A launch carriage has two upright side frames and, between them, two tow bars that take the pull of the rubber cords. This member joins all four at the rear.

Datum: the carriage's middle plane, at the rear tow-bar screws, on the tow bars' top edge; x forward, z up.

- Side frames: inner faces at y ±105. Each has two holes for M5 screws from outside, at x −3 and 65, z 6.35. The screws reach 8 mm past the face.
- Tow bars: M5 threads in their top edges at x 0 and 62, y ±26.8.
- Wheels turn below, up to z −9.
- Load: at worst the whole cord pull, 2.4 kN forward, from the tow bars into the frames.
- It must keep the frames square. Low mass matters, since the carriage is stopped hard at each shot.
- 60 a year.

The frame screws come in from the sides, so the member must be thick enough for threads in its edges. 12.7 mm aluminium 6061-T6 takes M5 at mid thickness with 3.85 mm of metal on each side. It is laser cut; the edge holes are then drilled and tapped 13 mm deep.

It lies on the tow bars and is 210 mm wide, from frame to frame. A 45 × 184 mm window with rounded corners turns the plate into a frame and saves about 280 g. The two bars that remain are 22 and 23 mm wide, and the side threads run into their ends.

If this member took the full 2.4 kN, each half-bar would carry 600 N over 78 mm. At the screw hole that is about 50 MPa, against a yield near 275. Two bars, 68 mm apart at their screws, also hold the side frames square.

The model, in FreeCAD:

```python
"""Rear cross member. Here x counts from 100 mm behind the datum, so the rear tow-bar screws are at x = 100; y and z are the datum's."""

import FreeCAD as App
import Part
from FreeCAD import Vector

T_BAR = 9.53
T_BLOCK = 12.7
CLEAR = {3: 3.4, 4: 4.5, 5: 5.5, 6: 6.6, 8: 9, 10: 11}  # clearance holes
SIDE_Y = 105
REAR_DECK = (86, 176)
REAR_DECK_SCREWS = (97, 165)
TOW_Y = 22
TOW_SCREW_X = (100, 162, 370, 455, 540)
SIDES = (-1, 1)  # right, left
Y = Vector(0, 1, 0)


def span(a, b, c, d):
    """A block from a to b across and c to d up."""
    return Part.makeBox(b - a, d - c, T_BLOCK, Vector(a, c, 0))


def discs(d, points):
    return [Part.makeCylinder(d / 2, T_BLOCK, Vector(x, y, 0)) for x, y in points]


def rounded(block, radius):
    upright = [e for e in block.Edges if e.BoundBox.ZLength > T_BLOCK / 2]
    return block.makeFillet(radius, upright)


PITCH = {3: 0.5, 4: 0.7, 5: 0.8, 6: 1, 8: 1.25, 10: 1.5}
CORE = {3: 2.5, 4: 3.3, 5: 4.2, 6: 5, 8: 6.8, 10: 8.5}  # tap drills


def tapped_hole(d, depth, p, way):
    """A blind thread from p down against way, with the tap drill's hole three pitches deeper."""
    r, floor = CORE[d] / 2, -depth - 3 * PITCH[d]
    down = way * -1
    return [
        Part.makeCylinder(d / 2, depth, p, down),
        Part.makeCylinder(r, -floor, p, down),
        Part.makeCone(r, 0, 0.6 * r, p + way * floor, down),
    ]


def edge_holes(d, depth, places):
    return [tool for p, way in places for tool in tapped_hole(d, depth, p, way)]


TOW_MID = TOW_Y + T_BAR / 2
DECK_THREAD = 13


def deck_ends(screws):
    return [(Vector(x, j * SIDE_Y, T_BLOCK / 2), Y * j) for j in SIDES for x in screws]


ends = REAR_DECK
screws = REAR_DECK_SCREWS
windows = [(108, 153, -92, 92)]

part = span(*ends, -SIDE_Y, SIDE_Y)
for a, b, c, d in windows:
    part = part.cut(rounded(span(a, b, c, d), 8))
part = part.cut(discs(CLEAR[5], [(x, j * TOW_MID) for x in TOW_SCREW_X if ends[0] < x < ends[1] for j in SIDES]))
part = part.cut(edge_holes(5, DECK_THREAD, deck_ends(screws)))

result = part.removeSplitter()
Part.show(result)
```
